A 630 kg robot is set down on this plate, which ties it to a booth floor. Measured from the robot's vertical axis, the floor has M20 studs at (±248, ±315), with 60 mm washers. The robot's foot is 536 × 556 mm, and a socket box 216 mm wide runs out from it to y = 335. The foot is open below, and the plate must close it against a rubber gasket that keeps its purge air in. Its M20 × 60 bolts stand at (±215, ±228) and reach 17 mm below it, and two 12 mm dowels at (−160, 252) and (160, −252) place it. Braking can tilt the robot with about 5 kNm and twist it with 2.6 kNm; a run into the waist's end stop twists it with up to 10.7 kNm. The floor space is 700 × 1,000 mm, in a damp booth, and 200 plates are needed a year.

The foot's bolts need threads, and the floor studs must stay reachable beside the foot. A thick flat plate gives both and closes the foot, so I cut it by laser from S235.

The thickness, 19.05 mm, takes the full 17 mm of bolt. Tilting pulls each bolt with 5/0.43/2 = 5.8 kN. Over the 93 mm to the nearest stud, this bends the plate with 540 Nm. There the plate's edge cuts a strip 150 mm wide to 120 mm, and the stud's hole leaves 94 mm of it, which sees about 95 MPa. S235 of this thickness yields at 225 MPa. The end stop's twist puts at most 10.7/0.31/4 = 8.6 kN sideways on each foot bolt, and less on each stud: 35 MPa in the 245 mm² of an M20.

The plate is 580 × 820 mm. The studs pass 26 mm holes, which allow 3 mm of error each way, and their washers clear the foot by at least 7 mm. The holes are plain and round. A 20 mm slot run on from each would serve nothing, for an M20 stud is up to 19.96 mm across and jams in such a slot once it is painted. The dowel holes are reamed tight, so the robot returns to its place after it has been lifted off. Threads and dowel holes are made in a jig, the upper edges are broken and the plate is painted.

The model, in CadQuery:

```python
"""Floor plate."""

import cadquery as cq


def four(x, y):
    return [(x, y), (-x, y), (-x, -y), (x, -y)]


PLATE = (580, 820, 19.05)
CORNER = 5
ANCHORS = four(248, 315)
ANCHOR_HOLE = 26
FOOT_BOLTS = four(215, 228)
FOOT_BOLT = 20
DOWELS = [(-160, 252), (160, -252)]
DOWEL = 12

plate = (
    cq.Workplane("XY")
    .box(*PLATE, centered=(True, True, False))
    .edges("|Z")
    .fillet(CORNER)
)

top = cq.Workplane("XY", origin=(0, 0, PLATE[2]))
plate = plate.copyWorkplane(top).pushPoints(ANCHORS).hole(ANCHOR_HOLE)

# Tapped holes, with tight holes for the dowels
plate = plate.copyWorkplane(top).pushPoints(FOOT_BOLTS).hole(FOOT_BOLT)
plate = plate.copyWorkplane(top).pushPoints(DOWELS).hole(DOWEL - 0.02)

result = plate
```
